Here is the output of a micro servo: 0.47 N m at stall, 50 N of push from above. Heights z are from the case joint, in mm; +x points to the driving gear.

- Ball bearing, bore 4, inner ring 4.8 outside: z 7.1 to 9.1.
- Bush 2 x 4 x 2, edges chamfered 0.1: top at z -2.35.
- Sensor below: D socket 1.79 across, flat at 0.545 and toward +x at mid-travel, from z -5.15 down. It must push in by hand, without play.
- Driving pinion: 10 teeth, module 0.3, shift +0.3, thinned 0.02, 4.8 away, z 2.9 to 6.85; reduction 2.2:1.
- On that pinion's axis, wheels up to 7.26 across turn between z -1.5 and 2.9.
- Stop posts: faces 90 degrees either side of -x, radius 2.15 to 3.5, z -2.35 to 0.7. They must stop it at 75 degrees.
- Case round this axis: bore 7.2 beside gear and stop, floor at z -2.5, hole 4.3 from the bearing up to z 10.8.
- Horns: 15-tooth, 3.9 spline and M2 screw, above z 10.8.

Quantity: 100,000 yearly.

One shaft must carry spline, teeth, stop and sensor key in a fixed relation, so I make it in one piece: 16MnCr5, metal injection moulded, tapped and hardened, with both journals ground in one holding, then nickel plated.

The 22 teeth are 3.5 mm wide. Below them the stem is only 2.1 mm thick, so it passes the neighbouring wheels. The lug grows from teeth that never mesh. It is 15 degrees to each side, which turns posts at 90 degrees into stops at 75.

A heel beside the stem rests on the bush: 50 N / 2.3 mm² = 22 MPa. A 4.6 mm shoulder under the bearing takes a pull and touches only the inner ring. The upper journal is 3.99 mm, so it slips in.

The spline is 2.9 mm long. At its 3.4 mm root, over the M2 thread, stall gives about 69 MPa of shear. The D key enters the sensor by 1.8 mm.

CAD program (FreeCAD, mm):

```python
"""Output gear. Spline, gear, stop lug and both journals in one, with `stock` on these for grinding.
Its origin lies on its axis, at the case joint (z 0)."""

import math
import FreeCAD as App
import Part
from FreeCAD import Vector


class Teeth:
    def __init__(self, module, count, shift, addendum, thinned, width):
        self.module = module
        self.count = count
        self.shift = shift
        self.addendum = addendum
        self.thinned = thinned
        self.width = width


DECK_SINK = 2.5
LEAD_IN = 0.15
TOWER_Z = 10.8
PRESSURE_ANGLE = 20
FOOT_DEPTH, FOOT_KNEE = 0.5, 0.24  # the root's rounding: its least depth in modules, and how far it fills the corner
WHEEL_GAP = 0.35
EDGE_BREAK = 0.1
WHEELS = {1: Teeth(0.15, 47, -0.4, 1, 0.03, 0.5), 2: Teeth(0.2, 35, -0.35, 1, 0.03, 0.6),
          3: Teeth(0.2, 33, -0.6, 1, 0, 1), 4: Teeth(0.25, 27, -0.35, 0.95, 0.02, 2.1)}
OUTPUT = Teeth(0.3, 22, -0.3, 0.9, 0, 3.5)
THRUST_H = 0.15
WHEEL_Z = {}
OUTPUT_Z = THRUST_H - DECK_SINK
for number, wheel in WHEELS.items():
    WHEEL_Z[number] = OUTPUT_Z
    OUTPUT_Z += wheel.width + WHEEL_GAP
SPLINE_D, SPLINE_ROOT_D, SPLINE_TEETH, SPLINE_Z, SPLINE_CHAMFER = 3.9, 3.4, 15, 13.7, 0.3
SPLINE_ROOT_HALF, SPLINE_TIP_HALF = 10.5, 2.5  # degrees from the middle of a tooth
HORN_SCREW_D, HORN_CORE_D, HORN_SINK_D = 2, 1.6, 2.2
HORN_THREAD_L, HORN_HOLE_L = 4, 5
BEARING_Z = OUTPUT_Z + OUTPUT.width + WHEEL_GAP
JOURNAL_D = 3.99
SHOULDER_D = 4.6
OUTPUT_FLOAT = 0.1
BUSH_L = 2
BUSH_Z = WHEEL_Z[1]
FOOT_D = 1.98
STEM_D = 2.1
KEY_D = 1.8
KEY_FLAT = 0.55
KEY_L = 2.5
HEEL_R = 2
HEEL_HALF = 55
LUG_R = 3.5
LUG_HALF = 15
LUG_ROOT_H = 1
KEY_Z = BUSH_Z - BUSH_L - EDGE_BREAK


def polar(r, degrees):
    return Vector(r * math.cos(math.radians(degrees)), r * math.sin(math.radians(degrees)), 0)


def prism(face, z, height):
    return face.translated(Vector(0, 0, z)).extrude(Vector(0, 0, height))


def cylinder(d, z, height):
    return Part.makeCylinder(d / 2, height, Vector(0, 0, z))


def tip_d(t):
    return t.module * (t.count + 2 * t.addendum + 2 * t.shift)


def root_d(t):
    return t.module * (t.count - 2.5 + 2 * t.shift)


def toothed_face(curves, count, turn=0.0):
    """Teeth round the origin, the first at `turn`. Curves are lines or arcs of (radius, angle), from mid-gap to tip."""
    edges = []
    tip_r, tip_half = curves[-1][-1]
    tip = [(tip_r, -tip_half), (tip_r, 0), (tip_r, tip_half)]
    mirrored = [[(r, -a) for r, a in curve] for curve in curves]
    for k in range(count):
        middle = turn + 360 * k / count
        for curve in [*mirrored, tip, *[c[::-1] for c in curves[::-1]]]:
            points = [polar(r, middle + a) for r, a in curve]
            edge = Part.LineSegment(*points) if len(points) == 2 else Part.Arc(*points)
            edges.append(edge.toShape())
    return Part.Face(Part.Wire(edges))


def gear_face(t, turn=0.0):
    """Involute teeth with a fully rounded root."""
    angle = math.radians(PRESSURE_ANGLE)
    base_r, root_r, tip_r = t.module * t.count / 2 * math.cos(angle), root_d(t) / 2, tip_d(t) / 2
    at_pitch = (math.pi / 2 + 2 * t.shift * math.tan(angle) - t.thinned / t.module) / t.count

    def half(r):
        roll = math.acos(min(base_r / r, 1))
        return math.degrees(at_pitch + math.tan(angle) - angle - math.tan(roll) + roll)

    start_r, gap = max(base_r, root_r + FOOT_DEPTH * t.module), 180 / t.count
    flank = [(r, half(r)) for r in (start_r, (start_r + tip_r) / 2, tip_r)]
    knee = (root_r + FOOT_KNEE * (start_r - root_r), half(start_r) + FOOT_KNEE * (gap - half(start_r)))
    return toothed_face([[(root_r, gap), knee, flank[0]], flank], t.count, turn)


def fan(r, half):
    """A slice of a circle that opens toward -x, by `half` degrees to each side."""
    start, end = polar(r, 180 - half), polar(r, 180 + half)
    return Part.Face(Part.Wire([Part.Arc(start, polar(r, 180), end).toShape(),
                                Part.LineSegment(end, Vector(0, 0, 0)).toShape(),
                                Part.LineSegment(Vector(0, 0, 0), start).toShape()]))


def d_face(d, flat):
    """A round with one flat, which looks toward +x at that distance from the centre."""
    y = math.sqrt((d / 2) ** 2 - flat ** 2)
    start, end = Vector(flat, y, 0), Vector(flat, -y, 0)
    return Part.Face(Part.Wire([Part.Arc(start, Vector(-d / 2, 0, 0), end).toShape(),
                                Part.LineSegment(end, start).toShape()]))


stock = 0.0
tapped = True

teeth = prism(gear_face(OUTPUT, 180 / OUTPUT.count), OUTPUT_Z, OUTPUT.width)
foot = (SPLINE_ROOT_D / 2, SPLINE_ROOT_HALF)
spline_h = SPLINE_Z - TOWER_Z
spline = prism(toothed_face([[(SPLINE_ROOT_D / 2, 180 / SPLINE_TEETH), foot],
                             [foot, (SPLINE_D / 2, SPLINE_TIP_HALF)]], SPLINE_TEETH), TOWER_Z, spline_h)

# lead-in for the horn
end_r = SPLINE_D / 2 - SPLINE_CHAMFER
spline = spline.common(Part.makeCone(end_r + spline_h, end_r, spline_h, Vector(0, 0, TOWER_Z)))

# the journal slips into the MR74; the shoulder takes a pull on the horn
journal = cylinder(JOURNAL_D + 2 * stock, OUTPUT_Z, TOWER_Z - OUTPUT_Z)
shoulder = cylinder(SHOULDER_D, OUTPUT_Z, BEARING_Z - OUTPUT_FLOAT - OUTPUT_Z)

# the stem passes wheels 2 and 4; its heel takes a push, on the bush
stem_h = OUTPUT_Z + LUG_ROOT_H - BUSH_Z
stem = cylinder(STEM_D, BUSH_Z, stem_h)
heel = prism(fan(HEEL_R, HEEL_HALF), BUSH_Z, stem_h)
lug = prism(fan(LUG_R, LUG_HALF), BUSH_Z, stem_h)  # the lug grows out of teeth that never come into mesh

# the foot runs in the bush
bush_journal = cylinder(FOOT_D + 2 * stock, KEY_Z, BUSH_Z - KEY_Z)

# the key turns the potentiometer
key = prism(d_face(KEY_D, KEY_FLAT), KEY_Z - KEY_L, KEY_L)
key = key.makeChamfer(2 * LEAD_IN, [e for e in key.Edges if e.CenterOfMass.z < KEY_Z - KEY_L + 0.01])

gear = spline.multiFuse([journal, shoulder, teeth, stem, heel, lug, bush_journal, key]).removeSplitter()

sink_h = (HORN_SINK_D - HORN_CORE_D) / 2
gear = gear.cut(Part.makeCone(HORN_CORE_D / 2, HORN_SINK_D / 2, sink_h, Vector(0, 0, SPLINE_Z - sink_h)))
if tapped:
    gear = gear.cut(cylinder(HORN_CORE_D, SPLINE_Z - HORN_HOLE_L, HORN_HOLE_L))
    gear = gear.cut(cylinder(HORN_SCREW_D, SPLINE_Z - HORN_THREAD_L, HORN_THREAD_L))

result = gear.removeSplitter()
Part.show(result)
```
